A carbon brush, 6.3 × 10 mm and 12.5 mm long, has to slide straight onto a 30 mm commutator and get its current. Design the guide it runs in, taking distances outward from the motor's axis.

- An insulating holder, 22 mm across, is moulded round the guide from 22 mm outward.
- A 0.8 mm thick spring terminal ring, 13.7 mm inside, snaps on between 19 and 21 mm and brings the supply lead.
- A screw cap with an M14 × 1 stem closes the outer end; the underside of its head lies at 44.5 mm.
- The cap clamps a brass contact, 12.6 mm across, on a seat at 36.5 mm. The brush's braid ends there.

The mean current is 3.2 A, with 30 A for a moment at starting. Users tighten the cap with a screwdriver, and the guide must not turn in its moulding. 6,000 a year.

One brass body does three jobs: it guides the brush, carries the cap's thread and conducts from contact to terminal. C360 turns and taps cleanly.

It is a 16 mm round from 17 to 44 mm out, so its nose stops 2 mm short of the commutator and supports the brush close to where it rubs. The broached slot is 6.4 × 10.1 mm, which leaves the brush 0.1 mm of play each way.

The bore steps down at 36.5 mm to form the contact's seat. The mouth ends 0.5 mm below the cap's head, so the cap clamps the contact and not the rim.

Two grooves lock the guide lengthwise in the moulding. A flat on one side, 6.6 mm from the centre, stops it turning under the cap's torque and sets the slot's angle in the mould. A third groove, 14 mm across at its floor, holds the terminal ring on the bare nose.

CAD program (build123d, mm):

```python
"""Brush guide."""

from collections import namedtuple
from build123d import *

Ring = namedtuple("Ring", "bore d width")
LEAD_IN = 0.4
STOCK = 0.5  # a bore's cut starts twice this far outside its mouth
COLLAR_R = 48.5
CAP_H = 4
BRUSH_T = 6.3
BRUSH_W = 10
BRUSH_PLAY = 0.1
GUIDE_D, GUIDE_END_R, GUIDE_SHOULDER_R = 16, 17, 36.5
GUIDE_FLAT, GUIDE_FLAT_R = 6.6, 31  # clocks the guide in the mould, and takes the cap's torque
GUIDE_MOUTH_R = COLLAR_R - CAP_H - 0.5
GUIDE_GROOVES, GROOVE_W, GROOVE_DEPTH = (27, 32), 2, 0.7  # the moulding keys into these
CAP_THREAD_D = 14
CAP_PITCH = 1
GUIDE_TAP_R = GUIDE_SHOULDER_R + 1.5 * CAP_PITCH
CONTACT_T = 0.5
NECK_D, NECK_R, NECK_W = 14, 19.7, 0.9  # the groove in the guide's nose that the lead's terminal snaps into
CAP_L = COLLAR_R - GUIDE_SHOULDER_R - CONTACT_T
ON_FLOOR = (Align.CENTER, Align.CENTER, Align.MIN)


def turned(profile, radii=()):
    """A body of revolution about Z from (diameter, z) corners; radii: {corner's number: fillet}."""
    corners = [(d / 2, z) for d, z in profile]
    with BuildPart() as body:
        with BuildSketch(Plane.XZ) as section:
            with BuildLine():
                Polyline(corners, close=True)
            make_face()
            for k in radii:
                fillet(section.vertices().sort_by_distance(corners[k])[0], radii[k])
        revolve(axis=Axis.Z)
    return body.part


def bore(d, mouth, floor, lead=LEAD_IN):
    """What a bore with a chamfered mouth takes out."""
    way = 1 if floor > mouth else -1
    out = mouth - way * 2 * STOCK
    return turned([(0, out), (d + 2 * lead, out), (d + 2 * lead, mouth), (d, mouth + way * lead), (d, floor), (0, floor)])


def ring(size, outer=0.0, inner=0.0):
    with BuildPart() as body:
        Cylinder(size.d / 2, size.width, align=ON_FLOOR)
        Cylinder(size.bore / 2, size.width, align=ON_FLOOR, mode=Mode.SUBTRACT)
        for end, length in ((-1, outer), (0, inner)):
            if length:
                chamfer(body.edges().filter_by(GeomType.CIRCLE).group_by(SortBy.RADIUS)[end], length)
    return body.part


def guide_body():
    """The outside of the brush guide, with the grooves and the flat that key it in its holder."""
    with BuildPart() as body:
        add(turned([(0, GUIDE_END_R), (GUIDE_D, GUIDE_END_R), (GUIDE_D, GUIDE_MOUTH_R), (0, GUIDE_MOUTH_R)]))
        with Locations(*[(0, 0, r) for r in GUIDE_GROOVES]):
            add(ring(Ring(GUIDE_D - 2 * GROOVE_DEPTH, GUIDE_D + 1, GROOVE_W)), mode=Mode.SUBTRACT)
        with Locations((0, GUIDE_FLAT)):
            Box(GUIDE_D, GUIDE_D, GUIDE_FLAT_R, align=(Align.CENTER, Align.MIN, Align.MIN), mode=Mode.SUBTRACT)
    return body.part


with BuildPart() as guide:
    add(guide_body())
    with Locations((0, 0, NECK_R)):
        add(ring(Ring(NECK_D, GUIDE_D + 1, NECK_W)), mode=Mode.SUBTRACT)
    add(bore(CAP_THREAD_D, GUIDE_MOUTH_R, GUIDE_TAP_R), mode=Mode.SUBTRACT)
    with Locations((0, 0, GUIDE_SHOULDER_R)):
        Cylinder((CAP_THREAD_D - CAP_PITCH) / 2, CAP_L, align=ON_FLOOR, mode=Mode.SUBTRACT)
    Box(BRUSH_T + BRUSH_PLAY, BRUSH_W + BRUSH_PLAY, COLLAR_R, align=ON_FLOOR, mode=Mode.SUBTRACT)

result = guide.part
```
